- Holds an instrument's exhaust duct, and the port for the building's hose, to the frame.
- Datum: x from the rear face, z from the duct's axis. The part lies on the outer face of a rear corner post.
- The post is 20 wide, centred on x 12, with a 6 mm nut slot down its middle.
- Duct and port are aluminium tubes 50 outside, with their axis at x 92. The duct comes from inside and the port from outside. They meet end to end in this part and are joined to it for good.
- The duct's far end rests in a soft grommet.
- The 2 mm side panel must come off with the hose left on, so it can't carry the duct.
- The hose may tug outward with 50 N.
- Needed: 30 a year.

The post is 80 from the duct, so this is a small cantilever plate. It is cut by laser from aluminium 5052, which welds to both tubes, and stays flat.

It is 4 thick, so that duct and port each enter 2 mm and meet halfway. The hole is 50.1, a close fit for welding.

The plate is 132 x 80. Two M4 screws at x 12, 28 above and below the axis, go into the post's slot. The 50 N tug makes 50 × 80 = 4 N m at the screw line. With two 4.5 holes the section there is (80 − 9) × 4² / 6 = 189 mm³, so it sees 21 MPa.

The side panel is simply notched round this outline. Two screws free duct, flange and port as one, to be drawn out sideways.

The part in CadQuery (millimetres):

```python
"""Exhaust flange. Carries duct and port, which meet in its hole, on the frame's rear post

Drawn flat: x runs from the rear face, and y is the height over the bench, with the duct's axis at 520.
"""

import cadquery as cq

T = 2  # thickness of the cabinet's panels
COVER_R = 4
SMALL = 20
UPPER_X = (T + SMALL / 2, 322)
CLEAR = {3: 3.4, 4: 4.5, 5: 5.5, 6: 6.6}
WELD_PLAY = 0.1
DUCT_X = 92
DUCT_Z = 520
DUCT_D = 50
DUCT_FLANGE_W = DUCT_X + 40
DUCT_FLANGE_H = 80
DUCT_FLANGE_T = 2 * T


def both(size, about=0):
    return about - size, about + size


DUCT_SCREWS = [(UPPER_X[0], z) for z in both(28, DUCT_Z)]


result = (
    cq.Workplane("XY")
    .center(DUCT_FLANGE_W / 2, DUCT_Z)
    .rect(DUCT_FLANGE_W, DUCT_FLANGE_H)
    .extrude(DUCT_FLANGE_T)
    .edges("|Z")
    .fillet(COVER_R)
    .cut(cq.Workplane("XY").center(DUCT_X, DUCT_Z).circle((DUCT_D + WELD_PLAY) / 2).extrude(DUCT_FLANGE_T))
    .cut(cq.Workplane("XY").pushPoints(DUCT_SCREWS).circle(CLEAR[4] / 2).extrude(DUCT_FLANGE_T))
)
```
